The conduit over our robot ends in a swivel fitting at each end. The fittings have a thread; the places where they stand have only a plain hole. Design the piece between; two per robot, 800 a year.

Datum: the seat's upper face.
- Seats: a bored 46 mm hole, through 13 mm of cast aluminium at one end and 14 mm of aluminium plate at the other. The casting's top is 61 mm wide.
- Fitting: male thread M50 x 1.5, 9 mm long, bore 41 mm, with a 54 mm collar that tightens on your part's top.
- A cable bundle of 25 mm passes through and twists with the arm; it must meet no sharp edge.

The conduit pulls with up to 50 N sideways. There is no access for a nut under either seat, and the fitting must be tightened without turning your part in its hole.

With no room for a nut, the adapter is pressed in. Its spigot is 46.08 in the 46 hole and 12 mm long, so it ends inside both seats. A 1.5 mm lead-in starts it straight.

Above the seat it is a hexagon, 55 across flats and 15 high. A spanner on it holds the adapter while the fitting is tightened, so the press fit sees no torque. The M50 x 1.5 thread leaves 2.5 mm of wall at the flats. It is 10 mm deep for the fitting's 9, with a 3 mm run-out below.

The bore is 41, as the fitting's, which leaves 8 mm round a centred bundle, and its lower edge is chamfered. The thread's run-out leaves a recess 4 mm long between the two bores. Left square, its edges would miss the need for no sharp edge: the bundle has to be tied centrally, but a tie below the seat can't hold it off them as it twists and the conduit pulls. So the upper edge of the 41 mm bore has a 1 mm radius. The fitting's lower edge, across the recess, needs the same, and that is asked of the fitting's designer. Until the fitting has it, the bundle can still meet a sharp edge there.

Hexagon bar in 6061 gives the flats for nothing, and the rest is turned. Aluminium in aluminium keeps its press fit as the temperature changes. It is anodised, with spigot and thread masked.

The model, in CadQuery:

```python
"""Swivel adapter."""

import math
import cadquery as cq

LEAD_IN = 0.5
SWIVEL_HEX = 55
SWIVEL_HEX_H = 15
SWIVEL_BORE = 41
SWIVEL_EDGE_R = 1  # on the bore's upper edge, where the bundle twists
SWIVEL_THREAD, SWIVEL_PITCH, SWIVEL_THREAD_L = 50, 1.5, 9  # M50 x 1.5 conduit thread
SWIVEL_SPIGOT, SWIVEL_SPIGOT_L, SWIVEL_PRESS = 46, 12, 0.08

# Half sections of the hexagon bush as (r, z); z = 0 on its shoulder. The thread's core stands at its run-out.
spigot, bore, core = (SWIVEL_SPIGOT + SWIVEL_PRESS) / 2, SWIVEL_BORE / 2, (SWIVEL_THREAD - SWIVEL_PITCH) / 2
floor = SWIVEL_HEX_H - SWIVEL_THREAD_L - 1 - 2 * SWIVEL_PITCH

outside = (
    cq.Workplane("XZ")
    .polyline([
        (0, -SWIVEL_SPIGOT_L),
        (spigot - LEAD_IN, -SWIVEL_SPIGOT_L),
        (spigot, 1.5 - SWIVEL_SPIGOT_L),
        (spigot, 0),
        (0, 0),
    ])
    .close()
    .revolve(360, (0, 0), (0, 1))
)

inside = (
    cq.Workplane("XZ")
    .moveTo(0, -SWIVEL_SPIGOT_L)
    .lineTo(bore + LEAD_IN, -SWIVEL_SPIGOT_L)
    .lineTo(bore, LEAD_IN - SWIVEL_SPIGOT_L)
    .lineTo(bore, floor - SWIVEL_EDGE_R)
    .tangentArcPoint((bore + SWIVEL_EDGE_R, floor), relative=False)
    .lineTo(core, floor)
    .lineTo(core, SWIVEL_HEX_H)
    .lineTo(0, SWIVEL_HEX_H)
    .close()
    .revolve(360, (0, 0), (0, 1))
)

adapter = (
    cq.Workplane("XY")
    .polygon(6, SWIVEL_HEX / math.cos(math.pi / 6))
    .extrude(SWIVEL_HEX_H)
    .union(outside)
    .cut(inside)
    .faces(">Z")
    .workplane(origin=(0, 0, SWIVEL_HEX_H))
    .hole(SWIVEL_THREAD, SWIVEL_THREAD_L + 1)
)

result = adapter
```
